A small multirotor lands on two front legs and a tail leg. Each front leg is a pair of aluminium rods, and this part joins their lower ends and meets the ground.

- Rods: 4 mm in diameter, parallel, 18 mm between centres, cut square.
- The sole lies 3 mm below the rods' ends.
- The rods stand one behind the other in the direction of flight. The craft may touch down while still drifting forward, on grass or a hard floor.
- Load: 80 N on one leg, five times the weight of the loaded craft.
- The part must stay on the rods in flight, and is as light as possible, since it tilts with the rotor.
- 40 a year.

I need a small runner that ties two rods together and slides. It is a printed ABS block, 30 mm long in the direction of flight, 10 wide and 8 high.

Each rod sits 5 mm deep in a blind 4.1 mm hole and is glued, which leaves the required 3 mm of floor. At 80 N the rods' ends press on that floor with 80 / (2 × 12.6) = 3.2 MPa, which ABS bears easily. The walls beside the holes are 2.95 mm thick, and 3.95 mm remains at the ends.

The ends are rounded to 4 mm and the sole's edge is chamfered by 1.5 mm, so that the shoe rides over grass instead of digging in. The holes have a 0.5 mm lead-in for rods and glue.

It prints standing on its sole at 75% infill.

The part in OpenSCAD (millimetres):

```openscad
// Leg shoe.

$fn = 96;

LEAD_IN = 0.5;
ROD_SEAT = 5;
LEG_ROD_D = 4;
LEG_ROD_PITCH = 18;
SHOE = [10, 30, 8];
CORNER_R = 4;
CHAMFER = 1.5;
LEG_SOCKET = LEG_ROD_D + 0.1;
eps = 0.01;

// A round hole from its mouth at the origin, downward.
module bore(d, depth, lead_in) {
    translate([0, 0, -depth])
        cylinder(d = d, h = depth + eps);
    translate([0, 0, -lead_in])
        cylinder(r1 = d / 2, r2 = d / 2 + lead_in + eps, h = lead_in + eps);
}

// Rounded block, chamfered around its bottom face.
module shoe_body() {
    hull()
        for (x = [-1, 1], y = [-1, 1])
            translate([x * (SHOE[0] / 2 - CORNER_R), y * (SHOE[1] / 2 - CORNER_R), 0]) {
                cylinder(r1 = CORNER_R - CHAMFER, r2 = CORNER_R, h = CHAMFER);
                translate([0, 0, CHAMFER])
                    cylinder(r = CORNER_R, h = SHOE[2] - CHAMFER);
            }
}

difference() {
    shoe_body();
    for (s = [-1, 1])
        translate([0, s * LEG_ROD_PITCH / 2, SHOE[2]])
            bore(LEG_SOCKET, ROD_SEAT, LEAD_IN);
}
```
